Needed: the closing disc of a 1-inch butterfly valve for food lines, with the stems that carry and turn it. Heights are along the stem from the pipe's axis.

- Rubber seat: crown 21.7 mm across, to be pressed in by about 0.5 mm a side; flat pads at 8.75 mm above and below, with 11 mm stem holes.
- The seat is pulled on over the stems by hand.
- Bushes, bore 12 mm: 25 to 30.75 mm above, 16.75 to 22.5 mm below. A plug begins at 22.6 mm below.
- Handle hub: 9.5 mm square socket from 35 to 46.5 mm above. Its set screw has a 3.5 mm dog, 2.5 mm long, at 42 mm, entering along the pipe when the valve is open.
- Pieces of 6 mm must pass when open.
- 10 bar on the shut face; 13 N m from the handle.
- Hot caustic and acid; wetted Ra 0.8.
- 5,000 a year.

Passing 6 mm pieces rules out a 12 mm stem through the bore: it would leave 4.9 mm each side. Disc and stems are therefore one piece, with a lens-shaped web 5.5 mm thick in the middle and 2.5 mm at the rim, which leaves 8.1 mm. It also has no joint in the product.

The shape suits investment casting in stainless 304, with journals and rim turned and the square milled. The web and the cones of the shoulders are wetted too, and leave the mould at about Ra 3.2, so they must be ground and polished to 0.8. The rim is part of a 22.8 mm sphere, 0.55 mm a side over the crown. Conical shoulders 14 mm across press on the pads.

Journals are 11.9 mm. The lower one stops at 22.5 mm with a 1.5 mm round, so that the seat can stretch over it.

The 9.45 mm square sees 13,000 / (0.208 x 9.45³) = 74 MPa of shear. Its flats run out on a 6.4 mm radius, which spares the root and ramps the seat's hole over it. A 3.7 mm hole, 2.2 mm deep, takes the dog.

The part in CadQuery (millimetres):

```python
"""Disc. Stem along Z; open, the web lies along the pipe, Y."""

import math

import cadquery as cq

EDGE = 0.3
PLAY = 0.1
DISC_D = 22.8
DISC_RIM, RIM_ROUND, WEB_ROUND = 2.5, 0.8, 0.8
DISC_MIDDLE = 5.5  # the web is a lens, to carry pressure and the pivot's friction
SHOULDER_D = 14
CONE_FOOT, CONE_TOP = 4.5, 6.7
STEM_D = 12
JOURNAL_D = STEM_D - PLAY
STEM_ROUND = 1.6
PIVOT_END, PIVOT_ROUND = 22.5, 1.5  # short and round-nosed, for the seat to stretch over
SQUARE = 9.5
DRIVE = SQUARE - PLAY / 2
SQUARE_FOOT, STEM_TOP = 35, 46
RUN_OUT = 6.4  # radius at the flats' roots, and a ramp for the seat's hole
DRIVE_LEAD = 1  # on the square and in its socket
DOG_HOLE, DOG_DEPTH = 3.7, 2.2  # takes the set screw's dog, which keeps the handle on
SET_HEIGHT = 42  # high on the square, where little of the torque is left


def circles_at(height):
    """Selects the circles around Z nearest to the height, above and below."""
    return cq.selectors.NearestToPointSelector((0, 0, height)) + cq.selectors.NearestToPointSelector((0, 0, -height))


rise = (DISC_MIDDLE - DISC_RIM) / 2
lens_r = ((DISC_D**2 - DISC_RIM**2) / 4 + rise**2) / (2 * rise)
neck = math.sqrt(DISC_D**2 - JOURNAL_D**2) / 2  # height where the stem leaves the ball
shoulder = math.sqrt(DISC_D**2 - SHOULDER_D**2) / 2  # height where the shoulders leave the ball

disc = (
    cq.Workplane("XZ")
    .moveTo(0, -PIVOT_END)
    .lineTo(JOURNAL_D / 2, -PIVOT_END)
    .lineTo(JOURNAL_D / 2, -neck)
    .threePointArc((DISC_D / 2, 0), (JOURNAL_D / 2, neck))
    .lineTo(JOURNAL_D / 2, STEM_TOP - DRIVE_LEAD)
    .lineTo(JOURNAL_D / 2 - DRIVE_LEAD, STEM_TOP)
    .lineTo(0, STEM_TOP)
    .close()
    .revolve(360, (0, 0, 0), (0, 1, 0))  # without the centre hole that stays in the pivot's end
    .edges(circles_at(neck))
    .fillet(STEM_ROUND)
    .edges("<Z")
    .fillet(PIVOT_ROUND)
)

# Both sides of the ball are relieved, which leaves the lens and two conical shoulders
lens = (
    cq.Workplane("XY")
    .sphere(lens_r)
    .rotate((0, 0, 0), (0, 0, 1), 180)
    .translate((DISC_MIDDLE / 2 - lens_r, 0, 0))
)
one_side = (
    cq.Workplane("YZ", origin=(DISC_RIM / 5, 0, 0))
    .rect(2 * DISC_D, 2 * DISC_D)
    .extrude(DISC_D)
)
relief = (
    cq.Workplane("XZ")
    .polyline([
        (DISC_RIM / 3, -CONE_FOOT),
        (SHOULDER_D / 2, -CONE_TOP),
        (SHOULDER_D / 2, -DISC_D / 2),
        (DISC_D / 2 + 1, -DISC_D / 2),
        (DISC_D / 2 + 1, DISC_D / 2),
        (SHOULDER_D / 2, DISC_D / 2),
        (SHOULDER_D / 2, CONE_TOP),
        (DISC_RIM / 3, CONE_FOOT),
    ])
    .close()
    .revolve(360, (0, 0, 0), (0, 1, 0))
    .edges(circles_at(CONE_TOP))
    .fillet(WEB_ROUND)
    .intersect(one_side)
    .cut(lens)
)
relief = (
    relief.faces("%SPHERE")
    .edges()
    .filter(lambda edge: edge.Center().Length < DISC_D / 2 + 1 / 2)
    .fillet(WEB_ROUND)
    .mirror("YZ", union=True)
)


def on_rim(edge):
    """Whether the edge bounds the relief on the ball's surface."""
    on_ball = all(abs(edge.positionAt(t).Length - DISC_D / 2) < 0.01 for t in (0, 0.5, 1))
    return on_ball and abs(edge.Center().z) < shoulder + 0.05


disc = disc.cut(relief).edges().filter(on_rim).fillet(RIM_ROUND)

# Square drive: four flats, each with a lead-in and a run-out
flat = (
    cq.Workplane("XZ")
    .moveTo(DRIVE / 2 - DRIVE_LEAD, STEM_TOP)
    .lineTo(DRIVE / 2, STEM_TOP - DRIVE_LEAD)
    .lineTo(DRIVE / 2, SQUARE_FOOT)
    .tangentArcPoint((RUN_OUT, -RUN_OUT), relative=True)
    .lineTo(STEM_D, SQUARE_FOOT - RUN_OUT)
    .lineTo(STEM_D, STEM_TOP)
    .close()
    .extrude(STEM_D, both=True)
)
for k in range(4):
    disc = disc.cut(flat.rotate((0, 0, 0), (0, 0, 1), 90 * k))

disc = (
    disc.copyWorkplane(cq.Workplane("ZX", origin=(0, DRIVE / 2, SET_HEIGHT)))
    .pushPoints([(0, 0)])
    .cskHole(DOG_HOLE, DOG_HOLE + 2 * EDGE, 90, DOG_DEPTH)
)

result = disc
```
